- A light cover on the left shoulder of a driverless truck's hood, so that people see from the front and the side when it signals.
- Datum: x = 0 at the truck's front, y = 0 on its centreline, left negative; heights from the floor.
- It lies on the hood: a corner face turned 34 degrees from the front and leaning back 6 degrees, rounded into an almost level top near 1,372. The hood's shape comes as a solid.
- Under it lies an amber LED tape, 12 x 2 x 500, stuck to the hood along y = -670. Its lead goes in at x = 290.
- The hood's lower edge is at 1,078; a button housing begins at x = 369 on top.
- Indoors, dusty, wiped clean; no load but a knock.
- 30 a year.

The strip has to follow a surface that bends two ways, and only 30 are needed, so a mould would never pay. Powder-printed PA12 takes the hood's shape directly and lets light through where it is thin.

It is 44 mm wide and stands 8 mm proud of the hood. It starts at a height of 1,100 and runs over the shoulder to x = 350, clear of the hood's edge and the button housing.

A channel 14 mm wide takes the tape. Over it the wall is only 2.5 mm, so it glows, and 3.3 mm of air above the tape helps to blur the single LEDs. On each side a solid land 15 mm wide is left for the glue, with 0.2 mm of room for it, and 5 mm rims close the ends against dust.

The tape does not go in as one piece. The channel is about 475 mm long along the hood, 25 less than the tape, and over the shoulder it turns some 30 degrees sideways, which a flat tape cannot follow. So the tape's designer is asked for two lengths, cut at the tape's marks: 200 mm for the corner face, where the channel runs straight for 208 mm, and 100 mm for the top, from the shoulder to the lead. Thin wires 120 mm long join them and lie in the channel over the shoulder. The shoulder and the top behind the lead stay dark; the corner face, turned 34 degrees, shows its light to the front and the side.

The model, in CadQuery:

```python
"""Left signal strip."""

import math
import cadquery as cq

HOOD_X0, HOOD_X1, HOOD_Y, HOOD_Z0, HOOD_Z1, HOOD_RIM = 14, 810, 744, 990, 1385, 1078
HOOD_LEAN, HOOD_DRAFT, FACET_LEAN, FRONT_R, CORNER_R, SHOULDER_R = 8, 3, 6, 9000, 85, 68  # the hood is drawn from sheet, which a sharper shoulder would make too thin
FACET_AT, FACET_TURN = (35, 615), 34
VALLEY_Z, RIDGE_Z, BLEND_R = 1360, 1372, 220
HOOD_TOP = [(280, HOOD_Z1), (395, VALLEY_Z), (520, VALLEY_Z), (600, RIDGE_Z)]  # y, z: a plateau, a valley and a ridge each side
STRIP_Y0, STRIP_Y1, STRIP_T, STRIP_Z, STRIP_X = 648, 692, 8, 1100, 350
LENS_T = 2.5
LENS_RIM = 5
TAPE_W = 12  # two lengths, on the corner face and on top; wires join them over the shoulder
TAPE_Y = (STRIP_Y0 + STRIP_Y1) / 2
AFT = (1, 0, 0)
RIGHT = (0, 1, 0)


def lean(degrees):
    return math.tan(math.radians(degrees))


def facet_normal(s):
    turn = math.radians(FACET_TURN)
    return (-math.cos(turn), s * math.sin(turn), 0)


def hood_shape(inset):
    z0 = HOOD_Z0 - 60
    walls = [((HOOD_X1, 0, HOOD_Z0), AFT, HOOD_DRAFT), *(((0, s * (HOOD_Y + 4), HOOD_Z0), (0, s, 0), HOOD_DRAFT) for s in (-1, 1)),
             *(((FACET_AT[0], s * FACET_AT[1], HOOD_RIM - 30), facet_normal(s), FACET_LEAN) for s in (-1, 1))]

    half = [*HOOD_TOP, (900, RIDGE_Z), (900, z0)]
    points = half + [(-y, z) for y, z in reversed(half)]
    crown = cq.Wire.makePolygon([cq.Vector(-900, y, z) for y, z in points], close=True)
    crown = crown.fillet2D(BLEND_R, [v for v in crown.Vertices() if abs(v.Y) < 700])
    hood = cq.Workplane("YZ").add(crown).toPending().offset2D(-inset, "intersection").extrude(1800)

    front = (
        cq.Workplane(cq.Plane((HOOD_X0, 0, HOOD_Z0), RIGHT, (lean(HOOD_LEAN), 0, 1)))
        .workplane(offset=-900)
        .moveTo(0, -FRONT_R)
        .circle(FRONT_R - inset)
        .extrude(1800)
    )
    hood = hood.intersect(front)

    for at, way, degrees in walls:
        plane = cq.Plane(at, (-way[1], way[0], 0), (way[0], way[1], lean(degrees)))
        hood = hood.cut(cq.Workplane(plane).workplane(offset=-inset).rect(5000, 5000).extrude(3000))

    hood = hood.edges().filter(lambda e: abs(e.startPoint().z - e.endPoint().z) > 100).fillet(CORNER_R - inset)
    return (
        hood.edges()
        .filter(lambda e: e.Center().z > VALLEY_Z - 10 and (e.Length() < 600 or abs(e.Center().y) > 700))
        .fillet(SHOULDER_R - inset)
    )


def shoulder_span(y0, y1, inset):
    """The room of the left front strip, less an inset at both ends."""
    z0 = STRIP_Z + inset
    return cq.Workplane().box(STRIP_X - inset, y1 - y0, 1500 - z0, centered=False).translate((0, -y1, z0))


room = hood_shape(LENS_T - STRIP_T).intersect(
    shoulder_span(TAPE_Y - TAPE_W / 2 - 1, TAPE_Y + TAPE_W / 2 + 1, LENS_RIM)
)
lens = (
    hood_shape(-STRIP_T)
    .intersect(shoulder_span(STRIP_Y0, STRIP_Y1, 0))
    .cut(hood_shape(-0.2))
    .cut(room)
)

result = lens
```
